The platform of a flat bicycle pedal turns round a fixed axle and carries a shoe on either face through mud and rock strikes: it must grip the sole, take 1,500 N at the middle of either tread, offer at least 80 mm each way across the middle, stay within 32 mm thick, and be bright green. Measured from its crank end, it holds a pressed-in bearing cup 19.6 mm across with its floor at 10 mm, and another 16.5 mm across, entered from the far end, with its floor at 79.5 mm; both are 6.5 mm long with 2.6 mm outer corners, and the axle between them tapers from 11.5 to 7 mm. A 20.1 mm rubber lip wipes the bore at 1 mm, and at 96.7 mm a removable cap closes the end, its 16.7 mm skirt carrying barbs 0.32 mm proud about 6.3 mm under its head; 100,000 a year, as cheaply as possible.

At this volume and price I die cast it in A380 and powder coat it with the bore masked.

The section is a parallelogram: each tread has one rail far out and one set back. The two die halves can then form all four rails, the windows and the edge slots without side slides. A slide at each end forms the bore, all but the recess for the cap's barbs, and the slots that lighten the end bars. Draft is 3 degrees on the windows and 2 in the end slots.

Eleven tapered pins per tread are cast in, 3 mm high, which saves 22 screws and tapped holes. Over them the body is 28.6 mm thick.

The core round the axle is oval, 13.6 x 17 mm at its widest, because a round 17 mm one would break through the barrel's sides. The cup seats are bored 0.06 mm tight, and the lip's bore is 19.8 mm. A recess with 25 degree ramps holds the cap's barbs and lets them out again; a notch admits a blade under its rim. The recess is 0.45 mm deep and a slide could not draw past it, so it is cut after casting, in the set-up that bores the cup seat beside it.

The model, in CadQuery:

```python
"""Body. Z is the axle's axis, from the axle's crank end; the body's own crank end, from which the brief measures, is at z = 24."""

import cadquery as cq
from math import radians, tan

BODY_Z0, BODY_Z1 = 24, 120.7
HALF_WIDTH, CORNER_R, END_BLEND_R, EDGE_R = 52.5, 8, 15, 1
END_FLAT, CRANK_SLOPE, CAP_SLOPE = 10.5, 14, 20
TREAD_MID, TREAD_EDGE = 10.5, 11.3  # half thicknesses of the dished treads
CROWN_X, CROWN_Y, CROWN_BLEND_R = 7, 10.8, 20
SIDE_X, SIDE_SLANT, NOSE_X, SIDE_R = 47.5, 30, 51.6, 1.5
BOSS_Y, BOSS_LENGTH = 11.6, 28  # the crown swells round the crank-end bearing
DRAFT, MOUTH_R = 3, 0.6  # the mouths of windows and slots are rounded
BEVEL_Y, BEVEL_ANGLE, BEVEL_BLEND_R, MOUTH_Y = 8.8, 36, 2, 12
BARREL_X, INNER_RAIL_X, OUTER_RAIL_X = 7.7, 34.5, 43.2
WINDOW_Z0, SHOULDER_Z, PEAK_X, PEAK_Z, WINDOW_SLOPE, WINDOW_R = 36, 102.5, 18.7, 109.3, 14, 5
INNER_RAIL_Y, OUTER_RAIL_Y, OUTER_RAIL_SLOPE = 5.6, 7.1, 15
SIDE_SLOT_X, SIDE_SLOT_Z0, SIDE_SLOT_Z1, ROOT_R = 41.8, 40.6, 101, 1.5
END_SLOT_X0, END_SLOT_X1, END_SLOT_Y, END_SLOT_R, END_SLOT_DRAFT = 11.4, 39.8, 5.6, 1.5, 2
CRANK_SLOT_DEPTH, CAP_SLOT_DEPTH = 17, 20
OVAL_Z, OVAL_LENGTH, OVAL_WIDTH, OVAL_FLOOR = 71, 32.5, 9.4, 9.9
PIN_D, PIN_HEIGHT, PIN_TAPER, PIN_TIP_R, PIN_ROOT_R = 4.1, 3, 5, 0.7, 0.4
BAR_PINS = [(x, z) for x in (-12.7, 12.7) for z in (31, 113)]
INNER_PINS = [(-39, z) for z in (41.7, 71.4, 98.7)]
OUTER_PINS = [(47.4, z) for z in (40.5, 57.8, 82.5, 101.8)]
RING_D, RING_DEPTH = 4.8, 0.3
PADS_Z, PAD_LENGTH, PAD_R = (59.3, 84.3), 9, 1.2
SEAL_BORE, CAP_BORE, MOUTH_LEAD, SEAT_LEAD = 19.8, 16.7, 0.15, 0.5
CRANK_BORE_X, CRANK_BORE_Y, TIP_BORE, WAIST_Z, BORE_DRAFT = 13.6, 17, 12.5, 99, 1.3  # oval round the shank, for an even wall
CATCH_Z, CATCH_DEPTH, CATCH_LENGTH, CATCH_ANGLE = 115, 0.45, 3, 25  # a recess with sloping walls lets the cap's barbs out again
PRY_WIDTH, PRY_REACH, PRY_DEPTH, PRY_ANGLE = 3, 10, 0.8, 55  # a notch lets a blade under the cap's rim
RACE_R = 1.8
CUP_WALL, CUP_HEIGHT, CUP_FIT = 0.8, 6.5, 0.06
CRANK_CUP_D = 19.6
CRANK_CUP_Z = 34
OUTER_CUP_D = 16.5
OUTER_CUP_Z = 103.5
CUP_CORNER = RACE_R + CUP_WALL


def slope(angle):
    return tan(radians(angle))


def tread_y(x):
    return TREAD_MID + (TREAD_EDGE - TREAD_MID) * (abs(x) - CROWN_X) / (SIDE_X - CROWN_X)


def outline(points, *rounds):
    """A sketch of a closed outline; each of rounds is a corner of it and its radius."""
    face = cq.Face.makeFromWires(cq.Wire.makePolygon([cq.Vector(*p) for p in points], close=True))
    for corner, radius in rounds:
        nearest = min(face.Vertices(), key=lambda v: (v.Center() - cq.Vector(*corner)).Length)
        face = face.fillet2D(radius, [nearest])
    return cq.Sketch().face(face.outerWire())


def turned(points, *rounds):
    """A solid about Z from an outline of (radius, z); each of rounds is a corner of it and its radius."""
    return cq.Workplane("XZ").placeSketch(outline(points, *rounds)).revolve(360, (0, 0, 0), (0, 1, 0))


def new_edges(body, *parts):
    """The edges of body that none of the parts it was made from had."""
    old = cq.Compound.makeCompound([edge for part in parts for edge in part.edges().vals()])

    def is_new(edge):
        return cq.Vertex.makeVertex(*edge.positionAt(0.5).toTuple()).distance(old) > 1e-3

    return body.newObject([edge for edge in body.edges().vals() if is_new(edge)])


def body_section(crown_y):
    """The dished parallelogram seen along the spindle."""
    heel_x = SIDE_X - TREAD_EDGE * slope(SIDE_SLANT)
    knee_x = NOSE_X - 0.3
    half = [(CROWN_X, -TREAD_MID), (NOSE_X, -tread_y(NOSE_X)), (knee_x, (SIDE_X - knee_x) / slope(SIDE_SLANT)), (heel_x, tread_y(heel_x)), (CROWN_X, TREAD_MID)]
    edges = []
    for s in (1, -1):
        corners = [cq.Vector(s * x, s * y) for x, y in half]
        edges.append(cq.Edge.makeThreePointArc(cq.Vector(-s * CROWN_X, -s * TREAD_MID), cq.Vector(0, -s * crown_y), corners[0]))
        edges += [cq.Edge.makeLine(a, b) for a, b in zip(corners, corners[1:])]
    section = cq.Face.makeFromWires(cq.Wire.assembleEdges(edges))
    section = section.fillet2D(SIDE_R, [v for v in section.Vertices() if abs(v.X) > INNER_RAIL_X])
    section = section.fillet2D(CROWN_BLEND_R, [v for v in section.Vertices() if abs(v.X) < BARREL_X])
    return section.outerWire()


def window(rail_x, floor_y):
    """The room of a window from the front tread down to floor_y, between barrel and rail, with its bevelled mouth."""
    top_z = PEAK_Z - (rail_x - PEAK_X) * slope(WINDOW_SLOPE)
    corners = [(BARREL_X, SHOULDER_Z), (PEAK_X, PEAK_Z), (rail_x, top_z), (rail_x, WINDOW_Z0), (BARREL_X, WINDOW_Z0)]
    shape = outline(corners, *[(corner, WINDOW_R) for corner in corners])
    level = cq.Workplane("XZ", origin=(0, -BEVEL_Y, 0))
    bevel = level.placeSketch(shape).extrude(MOUTH_Y - BEVEL_Y, taper=-BEVEL_ANGLE)
    room = level.placeSketch(shape).extrude(-(BEVEL_Y + floor_y), taper=DRAFT).union(bevel)
    return room.edges().filter(lambda e: abs(e.Center().y + BEVEL_Y) < 0.01).fillet(BEVEL_BLEND_R)


def side_slot():
    """The room between the two rails of the left edge, open toward the front."""
    floor = [(x, OUTER_RAIL_Y + (x + OUTER_RAIL_X) * slope(OUTER_RAIL_SLOPE)) for x in (-40, -60)]
    above_floor = cq.Workplane("XY").polyline([(-60, -MOUTH_Y - 1), (-40, -MOUTH_Y - 1), *floor]).close().extrude(BODY_Z1)
    return (
        cq.Workplane("XZ", origin=(0, -MOUTH_Y, 0))
        .moveTo(-SIDE_SLOT_X - 15 / 2, (SIDE_SLOT_Z0 + SIDE_SLOT_Z1) / 2)
        .rect(15, SIDE_SLOT_Z1 - SIDE_SLOT_Z0)
        .extrude(-2 * MOUTH_Y, taper=DRAFT)
        .intersect(above_floor)
        .faces(">Y")
        .edges("not |Z")
        .fillet(ROOT_R)
    )


def front_windows():
    """The wide and the narrow window that open toward the front."""
    pads = (  # pads that carry the two middle pins through the bevel
        cq.Workplane("XZ", origin=(0, -BEVEL_Y + 0.3, 0))
        .pushPoints([(OUTER_RAIL_X + 0.1 + 8 / 2, z) for z in PADS_Z])
        .placeSketch(cq.Sketch().rect(8, PAD_LENGTH).vertices().fillet(PAD_R))
        .extrude(4, taper=8)
    )
    return [window(OUTER_RAIL_X, INNER_RAIL_Y).cut(pads), window(INNER_RAIL_X, 0).mirror("YZ")]


def end_slot(z, depth):
    """A lightening slot of an end bar, from z upward, or downward if depth is negative."""
    lean = END_SLOT_Y * slope(SIDE_SLANT)
    corners = [(END_SLOT_X0, -END_SLOT_Y), (END_SLOT_X1 + lean, -END_SLOT_Y), (END_SLOT_X1 - lean, END_SLOT_Y), (END_SLOT_X0, END_SLOT_Y)]
    mouth = outline(corners, *[(corner, END_SLOT_R) for corner in corners])
    return cq.Workplane("XY", origin=(0, 0, z)).placeSketch(mouth).extrude(depth, taper=END_SLOT_DRAFT)


def end_slots():
    # The pair on the right of the barrel, the same as on the left after half a turn
    return [end_slot(BODY_Z0, CRANK_SLOT_DEPTH), end_slot(BODY_Z1, -CAP_SLOT_DEPTH)]


def on_tread(solid, places):
    """Copies of a solid about Z that stand on the front tread."""
    planes = [cq.Plane(origin=(x, -tread_y(x), z), xDir=(1, 0, 0), normal=(0, -1, 0)) for x, z in places]
    return cq.Workplane().newObject([solid.moved(cq.Location(plane)) for plane in planes])


def front_pins():
    """Tapered pins; those that stand in no ring are blended into the tread."""
    root, tip = (PIN_D / 2, 0), (PIN_D / 2 - PIN_HEIGHT * slope(PIN_TAPER), PIN_HEIGHT)
    plain = turned([(0, -1), (root[0] + slope(PIN_TAPER), -1), tip, (0, PIN_HEIGHT)], (tip, PIN_TIP_R))
    blended = turned([(0, -1), (root[0] + 0.1, -1), (root[0] + PIN_ROOT_R, -0.1), root, tip, (0, PIN_HEIGHT)], (tip, PIN_TIP_R), (root, PIN_ROOT_R))
    return [on_tread(blended.val(), BAR_PINS + INNER_PINS), on_tread(plain.val(), OUTER_PINS)]


def front_recesses():
    """The oval on the barrel, and the rings in which the outer pins stand."""
    oval = cq.Workplane("XZ", origin=(0, -OVAL_FLOOR, OVAL_Z)).slot2D(OVAL_LENGTH, OVAL_WIDTH, 90).extrude(2, taper=-15)
    ring = cq.Solid.makeCone(RING_D / 2, RING_D / 2 + 0.3, 1, cq.Vector(0, 0, -RING_DEPTH))
    return [oval, on_tread(ring, OUTER_PINS)]


def both_treads(features):
    front = [shape for feature in features for shape in feature.vals()]
    back = [shape.rotate(cq.Vector(0, 0, 0), cq.Vector(0, 0, 1), 180) for shape in front]
    return cq.Workplane().newObject(front + back)


def blank():
    """The platform's outside, before its windows and slots."""
    run = HALF_WIDTH - END_FLAT
    half = [(END_FLAT, BODY_Z0), (HALF_WIDTH, BODY_Z0 + run * slope(CRANK_SLOPE)), (HALF_WIDTH, BODY_Z1 - run * slope(CAP_SLOPE)), (END_FLAT, BODY_Z1)]
    corners = half + [(-x, z) for x, z in half[::-1]]
    sections = [body_section(crown_y).moved(cq.Location(cq.Vector(0, 0, z))) for z, crown_y in ((BODY_Z0 - 1, BOSS_Y), (BODY_Z0 + BOSS_LENGTH, CROWN_Y), (BODY_Z1 + 1, CROWN_Y))]
    bar = cq.Workplane(obj=cq.Solid.makeLoft(sections, True))
    shape = outline(corners, *[(corner, CORNER_R if abs(corner[0]) > INNER_RAIL_X else END_BLEND_R) for corner in corners])
    plate = cq.Workplane("XZ", origin=(0, MOUTH_Y, 0)).placeSketch(shape).extrude(2 * MOUTH_Y)
    return new_edges(bar.intersect(plate), bar, plate).fillet(EDGE_R)


def frame():
    """The platform without its bore."""
    outside, slots, windows = blank(), both_treads([*end_slots(), side_slot()]), both_treads(front_windows())
    recesses, pins = both_treads(front_recesses()), both_treads(front_pins())
    slotted = new_edges(outside.cut(slots), outside, slots).fillet(MOUTH_R)
    body = (
        new_edges(slotted.cut(windows), slotted, windows)
        .filter(lambda e: abs(e.positionAt(0.5).y) > OVAL_FLOOR)
        .fillet(MOUTH_R)
    )
    notch = (
        cq.Workplane("XY", origin=(PRY_REACH / 2, 0, BODY_Z1 - PRY_DEPTH))
        .placeSketch(cq.Sketch().rect(PRY_REACH, PRY_WIDTH).vertices().fillet(1))
        .extrude(PRY_DEPTH + 1, taper=-10)
        .rotate((0, 0, 0), (0, 0, 1), PRY_ANGLE)
    )
    return body.cut(recesses).union(pins).cut(notch)


def catch():
    """The recess for the cap's barbs, from its inner end."""
    mouth, floor, ramp = CAP_BORE / 2, CAP_BORE / 2 + CATCH_DEPTH, CATCH_DEPTH / slope(CATCH_ANGLE)
    return [(mouth, CATCH_Z - CATCH_LENGTH), (floor, CATCH_Z - CATCH_LENGTH + ramp), (floor, CATCH_Z - ramp), (mouth, CATCH_Z)]


def barrel_rooms():
    """The cored room round the shank: from each cup's seat to the waist."""
    crank_z, tip_z = CRANK_CUP_Z - 1, OUTER_CUP_Z + 1
    return [
        cq.Workplane("XY", origin=(0, 0, crank_z)).slot2D(CRANK_BORE_Y, CRANK_BORE_X, 90).extrude(WAIST_Z - crank_z, taper=BORE_DRAFT),
        cq.Workplane("XY", origin=(0, 0, tip_z)).circle(TIP_BORE / 2).extrude(WAIST_Z - tip_z, taper=BORE_DRAFT),
    ]


def seats():
    """The seal's running face, the cup seats, and the cap's seat."""
    crank, outer = ((CRANK_CUP_D - CUP_FIT) / 2, CRANK_CUP_Z), ((OUTER_CUP_D - CUP_FIT) / 2, OUTER_CUP_Z)
    crank_rim, outer_rim, corner = CRANK_CUP_Z - CUP_HEIGHT, OUTER_CUP_Z + CUP_HEIGHT, CUP_CORNER - CUP_FIT / 2
    crank_end = [(0, BODY_Z0), (SEAL_BORE / 2 + MOUTH_LEAD, BODY_Z0), (SEAL_BORE / 2, BODY_Z0 + 3 * MOUTH_LEAD), (SEAL_BORE / 2, crank_rim - SEAT_LEAD), (crank[0], crank_rim), crank, (0, CRANK_CUP_Z)]
    cap_end = [(0, OUTER_CUP_Z), outer, (outer[0], outer_rim), (CAP_BORE / 2, outer_rim + SEAT_LEAD), *catch(), (CAP_BORE / 2, BODY_Z1 - 3 * MOUTH_LEAD), (CAP_BORE / 2 + MOUTH_LEAD, BODY_Z1), (0, BODY_Z1)]
    return [turned(crank_end, (crank, corner)), turned(cap_end, (outer, corner))]


body = frame()
for room in [*barrel_rooms(), *seats()]:
    body = body.cut(room)

result = body
```
